In the control box of a vacuum lifter, one block joins a solenoid valve to everything on its circuit. Heights are from the floor plate; y runs along the hose line.
- The valve bolts on top. Its base is 30 mm wide, with two ports at y = ±12 mm, sealed by 8 x 2 mm O-rings, and two M4 screws at y = 0, 20 mm apart.
- Main hoses arrive from both y directions at 19 mm height, on G1/4 fittings: reserve at +y, cups at -y.
- On the reserve's side: a check valve (G1/4) and a pump switch (G1/8). On the cups' side: a gauge (G1/8) and a vacuum switch (G1/8). All point toward the box's middle. Switch bodies are 22 mm wide.
- The box's wall is 18 mm from the hose line.
- Only the valve may join the two sides.
- Damp air at -0.72 bar.
- 80 a year.

Six connections and a valve on one piece save hoses and leaks. I mill it from 6061 bar and anodise it against the damp.

The body is 30 mm wide like the valve, which clears the wall by 3 mm, and 120 mm long by 34 mm high. Two 8 mm galleries come in from the ends at 19 mm height and stop short of each other. About 13 mm of solid metal separates them, so only the valve can connect them.

From the top, 6 mm passages drop into the galleries. Their seats, 12 mm wide and 1.5 mm deep, squeeze the O-rings by a quarter.

The inward side has the check valve at y = 13 mm and the gauge at -14, with the switches at ±35, where their bodies clear the neighbours. A 5 mm flange under these ports takes two M5 studs at ±53 mm, just beyond the switches, so the nuts can be reached from above.

CAD program (build123d, mm):

```python
"""Valve block. Two galleries, which only the valve joins: reserve, check valve and pump switch at +y; cups, gauge and vacuum switch at -y."""

import math
from build123d import *

M4, M5, M6, M8, M10 = (4, 0.7), (5, 0.8), (6, 1), (8, 1.25), (10, 1.5)
G18, G14 = (9.728, 0.907), (13.157, 1.337)  # ISO 228 pipe threads G1/8 and G1/4
TAP_DRILL = {M4: 3.3, M5: 4.2, M6: 5, M8: 6.8, M10: 8.5, G18: 8.8, G14: 11.8}
CLEAR = {M4: 4.5, M5: 5.5, M6: 6.6, M8: 9, M10: 11}
DRILL_POINT = 118
SHEET_T = 2
BOX_H = 160
LINE_H = 183
TRAY_H = BOX_H + 2 * SHEET_T
BLOCK_L = 120
BLOCK_W = 30
BLOCK_T = 34
FLANGE_W = 18
FLANGE_T = 5
BLOCK_STUD_Y = 53
BLOCK_AXIS = LINE_H - TRAY_H
VALVE_PORT_Y, VALVE_SCREW_X, PASSAGE_D, RING_SEAT_D, RING_SEAT_DEPTH = 12, 10, 6, 12, 1.5
CHECK_Y, GAUGE_PORT_Y, SWITCH_Y = 13, -14, 35
X, Y, Z = Vector(1, 0, 0), Vector(0, 1, 0), Vector(0, 0, 1)
ON_BASE = (Align.CENTER, Align.CENTER, Align.MIN)


def rod(d, start, along, length, mode=Mode.ADD):
    with Locations(Plane(origin=start, z_dir=along)):
        Cylinder(d / 2, length, align=ON_BASE, mode=mode)


def block(xs, ys, zs, mode=Mode.ADD):
    with Locations((xs[0], ys[0], zs[0])):
        Box(xs[1] - xs[0], ys[1] - ys[0], zs[1] - zs[0], align=Align.MIN, mode=mode)


def half_section(*points):
    """An outline of (radius, z) to revolve about Z."""
    with BuildSketch(Plane.XZ) as section:
        Polygon(*points, align=None)
    return section.sketch


def hole(at, along, d, depth, ream=None, sink=None, flat=False):
    """A drilled hole; depth is that of its full diameter, and a flat one is counterbored."""
    return {"at": Vector(at), "along": along, "d": d, "depth": depth, "ream": ream, "sink": sink, "flat": flat, "thread": None}


def tapped(at, along, thread, thread_depth, depth):
    return {**hole(at, along, TAP_DRILL[thread], depth), "thread": thread, "thread_depth": thread_depth}


def point_length(d):
    return d / 2 / math.tan(math.radians(DRILL_POINT / 2))


def drill(holes):
    for h in holes:
        r = (h["ream"] or h["d"]) / 2
        side = [(h["sink"] / 2, 0), (r, h["sink"] / 2 - r)] if h["sink"] else [(r, 0)]
        if h["thread"]:
            side = [(h["thread"][0] / 2, 0), (h["thread"][0] / 2, h["thread_depth"]), (r, h["thread_depth"])]
        outline = half_section((0, 0), *side, (r, h["depth"]), (0, h["depth"] + (0 if h["flat"] else point_length(h["d"]))))
        place = Plane(origin=h["at"], z_dir=h["along"])
        revolve(place * outline, Axis(h["at"], h["along"]), mode=Mode.SUBTRACT)


BLOCK_STUD_X = (BLOCK_W + FLANGE_W) / 2
BLOCK_TOP_HOLES = [*[hole((0, s * VALVE_PORT_Y, BLOCK_T), -Z, PASSAGE_D, BLOCK_T - BLOCK_AXIS) for s in (-1, 1)],
                   *[tapped((s * VALVE_SCREW_X, 0, BLOCK_T), -Z, M4, 8, 10) for s in (-1, 1)],
                   *[hole((BLOCK_STUD_X, s * BLOCK_STUD_Y, FLANGE_T), -Z, CLEAR[M5], FLANGE_T + 1) for s in (-1, 1)]]
BLOCK_SIDE_HOLES = [*[h for s in (-1, 1) for h in (tapped((0, s * BLOCK_L / 2, BLOCK_AXIS), Y * -s, G14, 10, 13),
                                                   hole((0, s * BLOCK_L / 2, BLOCK_AXIS), Y * -s, 8, BLOCK_L / 2 - VALVE_PORT_Y + 3))],
                    tapped((BLOCK_W / 2, CHECK_Y, BLOCK_AXIS), -X, G14, 10, BLOCK_W / 2),
                    *[tapped((BLOCK_W / 2, y, BLOCK_AXIS), -X, G18, 8, BLOCK_W / 2) for y in (GAUGE_PORT_Y, -SWITCH_Y, SWITCH_Y)]]

with BuildPart() as body:
    Box(BLOCK_W, BLOCK_L, BLOCK_T, align=ON_BASE)
    block((BLOCK_W / 2, BLOCK_W / 2 + FLANGE_W), (-BLOCK_L / 2, BLOCK_L / 2), (0, FLANGE_T))
    for s in (-1, 1):
        rod(RING_SEAT_D, (0, s * VALVE_PORT_Y, BLOCK_T), -Z, RING_SEAT_DEPTH, Mode.SUBTRACT)
    drill(BLOCK_TOP_HOLES + BLOCK_SIDE_HOLES)

result = body.part
```
